Between two fixed side hoods, the hot rotating jaws of a wrapping machine are open at the top. A lid must close that gap and lift off for cleaning.

Datum: the centre of the threaded boss that the lid rests on, z = 0 on its top face; x along the machine, y across.

- The boss is 30 mm across, with an M10 thread for a hand clamp.
- The hoods' tops end at y ±245, their surface at z +2.
- Their side sheets, outer faces at x ±112, slope from (y ±245, z −4) down to (y ±122, z −49). Between those points the lid closes the sides down to z −49.
- Three 16 mm screws stand up through the lid at y +135, −135 and −205, on x = 0. They move while it is on, and the last one's handwheel comes off first.
- A crossplate 216 mm wide along x lies 5 mm below the boss's top.
- It stands on four posts, at y ±145 to ±170, which measure 220 mm along x over their outer faces. Their tops are at z −13.
- A guard switch under the crossplate stops the jaws when the lid comes off. Its magnet sits under the lid on a steel pad of 76 × 24 × 12 mm, welded on at x = 0, y +217.

300 a year, one a machine.

A lid that comes off for cleaning should be light and hard to dent. Folded from 1.5 mm DC01 it weighs about 1.7 kg, and its two skirts stiffen it along its whole length.

The blank is laser-cut with everything in it, then bent twice into a channel 224 mm wide and 50.5 mm deep. Its sides are flush with the hoods', and its top lies 0.5 mm below theirs. The posts set the sheet's thickness: they are 220 mm wide, and in 2 mm sheet so would be the lid's inside, so the painted lid would jam on them. 1.5 mm sheet leaves 0.5 mm a side there, of which the paint takes about 0.1 mm, and 2.5 mm a side past the crossplate. The lid is 489 mm long, which leaves 0.5 mm to each hood. The skirts' ends are cut to the slope of the hoods' side sheets, so the lid drops into place and can't slide along y.

One 11 mm hole takes the clamp. The three screws pass through 18 mm holes, 1 mm clear all round: free to move, with no gap for a finger. The pad for the guard switch's magnet is a part of its own, welded on before painting. The lid is painted red, to mark the part that opens.

CAD program (CadQuery, mm):

```python
"""Head lid. z = 0 is the floor that the machine stands on; the boss's top, the brief's datum, lies at z = 1053."""

import cadquery as cq

SIDES = (-1, 1)  # operator's side, rear
HEAD_HALF_LENGTH = 112
HEAD_TOP = 1055
HEAD_THROAT = 122
CLEAR = {3: 3.4, 4: 4.5, 5: 5.5, 6: 6.6, 8: 9, 10: 11}  # ISO 273 medium


def bent_block(half_length, top, radius):
    """A block up from the skirt's edge, with its two long top edges rounded."""
    return (
        cq.Workplane("XY", origin=(0, 0, LID_SKIRT_Z))
        .box(2 * half_length, 2 * LID_HALF - 1, top - LID_SKIRT_Z, centered=(True, True, False))
        .edges("|Y and >Z")
        .fillet(radius)
    )


LIFT_Y = -205
SKIN = 2  # the hoods' sheet
LID_SHEET = 1.5  # thinner, so that the lid passes the posts, 220 over their outer faces
LID_TOP = HEAD_TOP - SKIN + LID_SHEET  # its underside rests on the boss
FRAME_Y = (125, 145)
ADJUSTERS = [(0, s * sum(FRAME_Y) / 2) for s in SIDES]
LID_HALF = 245
LID_SKIRT_Z = 1004

lid = bent_block(HEAD_HALF_LENGTH, LID_TOP, 2 * LID_SHEET).cut(
    bent_block(HEAD_HALF_LENGTH - LID_SHEET, LID_TOP - LID_SHEET, LID_SHEET)
)
for s in SIDES:
    lid = lid.cut(
        cq.Workplane("YZ")
        .polyline([(s * HEAD_THROAT, LID_SKIRT_Z), (s * LID_HALF, HEAD_TOP - 6), (s * LID_HALF, LID_SKIRT_Z)])
        .close()
        .extrude(HEAD_HALF_LENGTH, both=True)
    )
lid = (
    lid.faces(">Z")
    .workplane(origin=(0, 0, LID_TOP))
    .pushPoints(ADJUSTERS + [(0, LIFT_Y)])
    .hole(18, LID_SHEET)
    .faces(">Z")
    .workplane(origin=(0, 0, LID_TOP))
    .hole(CLEAR[10], LID_SHEET)
)

result = lid
```
